- Free-edge upright of an inset glazed door. People push here to open it, with up to 150 N.
- Datum: front edge beside the glass, mid-height; measure outward and back.
- The surrounding frame, 22 thick, has its edge 70 outward and its opening ends at ±690. Gap when shut: 2 mm.
- The door turns about an upright axis 429 mm inward of the datum and 3 mm in front of its face.
- Rail tenons, rounded, 40 x 7.8, reach from 10 to 42 outward, centred 12 back and at ±652.
- Pane 4 thick, edge 8 outward with 2 mm of room, 1 mm of sealant in front and a 9 mm bead behind.
- A steel strike for a 20 N magnet sits on the rear, 58 outward. Its 3 x 16 screws pass 2 mm of steel, at ±14.
- Per year: 60.

This edge has to swing past the frame, and its rear corner is the critical point. On a square strip 68 wide and 22 thick, that corner lies 497 mm across and 25 mm behind the axis. It swings at a radius of 497.6 mm, and the frame is at 499, so 1.4 mm is left. I rip the edge with a 2° back bevel, which takes 0.8 mm off the rear and brings the clearance to 2.1 mm. From the front the gap still reads 2 mm.

The stile is planed pine, 1,376 long. A rebate 10 wide leaves an 8 mm lip in front of the glass. The round-ended mortises lie just behind that lip and are 33 deep, with 1 mm for glue.

The strike's pilots are 2 mm across and 15 deep. They end 7 mm behind the visible face.

The part in FreeCAD (millimetres):

```python
"""Right door stile."""

import FreeCAD as App
import Part
from FreeCAD import Vector
from math import radians, tan

WIDTH = 600
HEIGHT = 1480
STOCK = 22  # thickness of face frame and door
FIT = 0.2  # room for glue in a joint
EASE = 1.5  # radius of the outer front edges
FRAME_W = 50
OPEN_W, OPEN_H = WIDTH - 2 * FRAME_W, HEIGHT - 2 * FRAME_W
MORTISE, GLUE_ROOM = 8, 1  # width, and depth beyond the tenon
GAP, DOOR_FRAME = 2, 68
DOOR_W, DOOR_H = OPEN_W - 2 * GAP, OPEN_H - 2 * GAP
SIGHT_W, SIGHT_H = DOOR_W - 2 * DOOR_FRAME, DOOR_H - 2 * DOOR_FRAME
LIP = 8
REBATE = 10
DOOR_TENON_L, DOOR_TENON_W, DOOR_TENON_Z = 32, 40, 32  # length, width, and middle from the glazed opening
DOOR_TENON_Y = LIP + MORTISE / 2
BACK_BEVEL = 2  # degrees, on the free edge
STRIKE_SCREW = (3, 16)
PILOT = {3: 2, 3.5: 2.5}
LATCH_AXIS = 12
STRIKE_T = 2
STRIKE_HOLES = (-14, 14)
LATCH_X = OPEN_W / 2 - LATCH_AXIS


def pilot(screw, through):
    """Diameter and depth of the pilot hole for a screw that first passes another piece."""
    return PILOT[screw[0]], screw[1] - through + 1


def mortises(x, y, z, tenon_l, tenon_w):
    """The two round-ended mortises in a stile's edge at x"""
    r = MORTISE / 2
    straight = tenon_w + FIT - MORTISE
    slots = []
    for middle in (z, -z):
        top, bottom = middle + straight / 2, middle - straight / 2
        a, b = Vector(x, y + r, bottom), Vector(x, y + r, top)
        c, d = Vector(x, y - r, top), Vector(x, y - r, bottom)
        outline = Part.Wire([
            Part.LineSegment(a, b).toShape(),
            Part.Arc(b, Vector(x, y, top + r), c).toShape(),
            Part.LineSegment(c, d).toShape(),
            Part.Arc(d, Vector(x, y, bottom - r), a).toShape(),
        ])
        slots.append(Part.Face(outline).extrude(Vector(tenon_l + GLUE_ROOM, 0, 0)))
    return slots


def door_stile(bevel):
    """Origin: middle of the front edge beside the glass."""
    section = [(0, 0), (DOOR_FRAME, 0), (DOOR_FRAME - STOCK * tan(radians(bevel)), STOCK), (0, STOCK)]
    outline = Part.makePolygon([Vector(x, y, -DOOR_H / 2) for x, y in section + section[:1]])
    stile = Part.Face(outline).extrude(Vector(0, 0, DOOR_H))
    front_edges = [e for e in stile.Edges if e.CenterOfMass.y < 1e-4 and e.CenterOfMass.x > 1e-4]
    stile = stile.makeFillet(EASE, front_edges)
    rebate = Part.makeBox(2 * REBATE, STOCK, DOOR_H, Vector(-REBATE, LIP, -DOOR_H / 2))
    return stile.cut(rebate).cut(
        mortises(REBATE, DOOR_TENON_Y, SIGHT_H / 2 + DOOR_TENON_Z, DOOR_TENON_L, DOOR_TENON_W)
    )


pilot_d, pilot_depth = pilot(STRIKE_SCREW, STRIKE_T)

holes = [
    Part.makeCylinder(pilot_d / 2, pilot_depth, Vector(LATCH_X - SIGHT_W / 2, STOCK, z), Vector(0, -1, 0))
    for z in STRIKE_HOLES
]

result = door_stile(BACK_BEVEL).cut(holes).removeSplitter()
Part.show(result)
```
